A camcorder slides into a round underwater hull on a tray, and the tray needs a guide on each side: 20 a year. Ideally one part serves both sides.

Datum: the hull's axis and front end. The PVC hull has a 120.5 mm bore and is 205 mm long. The tray's tongues are 6 mm thick, centred 45 mm below the axis, and reach 30 mm to each side; above them the tray reaches only 23 mm. Its front shoulders, 30 mm out and from 42 to 38 mm below the axis, must stop 20 mm behind the hull's front. The camcorder's base passes 38 mm below the axis.

The tray's leading edge is tapered, and lies 44.5 to 46 mm below the axis. Catch it when it comes 5 mm low or 4 mm high. A ball plunger, 5 mm across, must hold the tray at 110 mm.

Each bore side has a keyway, 3 mm deep at its flanks and 4.55 mm in the middle of its round floor, for a 3 x 8 mm dowel that goes 3 mm into it, 141 degrees from the top, open at the rear and ending at 190.5 mm. Load: 8 N, dry.

PVC cements to the hull, so the rail is milled from PVC bar with its back rounded to the bore.

It is 180 mm long, from 20 to 200 mm, and its front end is the tray's stop. The top lies 39 mm below the axis, 1 mm under the camcorder. The groove is 6.6 mm high with its floor 30.3 mm out, so the tongue has 0.3 mm of play.

At the ends the groove opens at 1 in 4, by 3 mm downward and 1.2 upward. That gives 51.3 to 40.5 mm below the axis, which catches the tray's edge 5 mm low or 4 mm high.

A cross hole in the middle takes the plunger. A blind dowel hole lies 8 mm from each end. The dowel in the rear one runs to the keyway's end, and so sets depth and roll there. The front end can still swing a little, so the tray is slid in to keep both rails parallel while the cement sets. Both ends are alike, so one rail, turned round, fits either side.

The part in OpenSCAD (millimetres):

```openscad
// Rail, as it lies in the hull: Y up, Z aft along the hull's axis. z = 0 is the rail's middle, 110 mm behind the hull's front end.

$fn = 96;
eps = 0.01;

CEMENT = 0.1;  // play across a solvent-cemented seat
BOND = CEMENT / 2;
DOWEL = 3;
DOWEL_OUT = 5;
DOWEL_ROOM = 0.2;
DOWEL_HOLE = DOWEL + CEMENT;
PLUNGER_D = 5;
HULL_BORE = 120.5;
RAIL_X = 26;
RAIL_W = 15;
RAIL_TOP = -39;
RAIL_H = 15;
RAIL_L = 180;
RAIL_KEY_ANGLE = 141;
RAIL_KEY_END = 8;
TRAY_W = 60;
TRAY_T = 10;
TRAY_TOP = -38;
TONGUE_T = 6;
TRAY_PLAY = 0.3;
RAMP = 4;
RAMP_LOW = 3;
RAMP_HIGH = 1.2;
GROOVE_X = TRAY_W / 2 + TRAY_PLAY;
GROOVE_Y = TRAY_TOP - TRAY_T + TONGUE_T / 2;
GROOVE_W = TONGUE_T + 2 * TRAY_PLAY;

// A blind drilled hole for so much of a dowel, which goes down from z = 0.
module dowel_hole(length) {
    depth = length + DOWEL_ROOM;
    contour = [[0, -depth - 0.3 * DOWEL_HOLE], [DOWEL_HOLE, -depth], [DOWEL_HOLE, 1], [0, 1]];
    rotate_extrude()
        polygon([for (p = contour) [p[0] / 2, p[1]]]);
}

// Turns Z outward from a pipe's axis, so many degrees from the top.
module radial(angle, z) {
    translate([0, 0, z])
        rotate([-90, 0, -angle])
            children();
}

// The middle of the floor of a rail's groove: X along it, Y up.
module groove_floor() {
    translate([GROOVE_X, GROOVE_Y, 0])
        rotate([0, -90, 0])
            children();
}

// Where a dowel leaves a rail's back. Both ends are alike, so that one rail serves either side.
module rail_key(end) {
    radial(RAIL_KEY_ANGLE, end * (RAIL_L / 2 - RAIL_KEY_END))
        translate([0, 0, HULL_BORE / 2 - BOND])
            children();
}

end = RAIL_L / 2;
w = GROOVE_W / 2;
flanks = [
    [end - RAMP * RAMP_LOW, -w],
    [end, -w - RAMP_LOW],
    [end + eps, -w - RAMP_LOW],
    [end + eps, w + RAMP_HIGH],
    [end, w + RAMP_HIGH],
    [end - RAMP * RAMP_HIGH, w]
];

difference() {
    linear_extrude(RAIL_L, center = true)
        intersection() {
            translate([RAIL_X, RAIL_TOP - RAIL_H])
                square([RAIL_W, RAIL_H]);
            circle(HULL_BORE / 2 - BOND, $fn = 360);
        }

    groove_floor() {
        linear_extrude(RAIL_W)
            polygon(concat(flanks, [for (i = [len(flanks) - 1 : -1 : 0]) [-flanks[i][0], flanks[i][1]]]));
        translate([0, 0, -RAIL_W])
            cylinder(d = PLUNGER_D, h = RAIL_W + eps);
    }

    for (side = [1, -1])
        rail_key(side)
            dowel_hole(DOWEL_OUT);
}
```
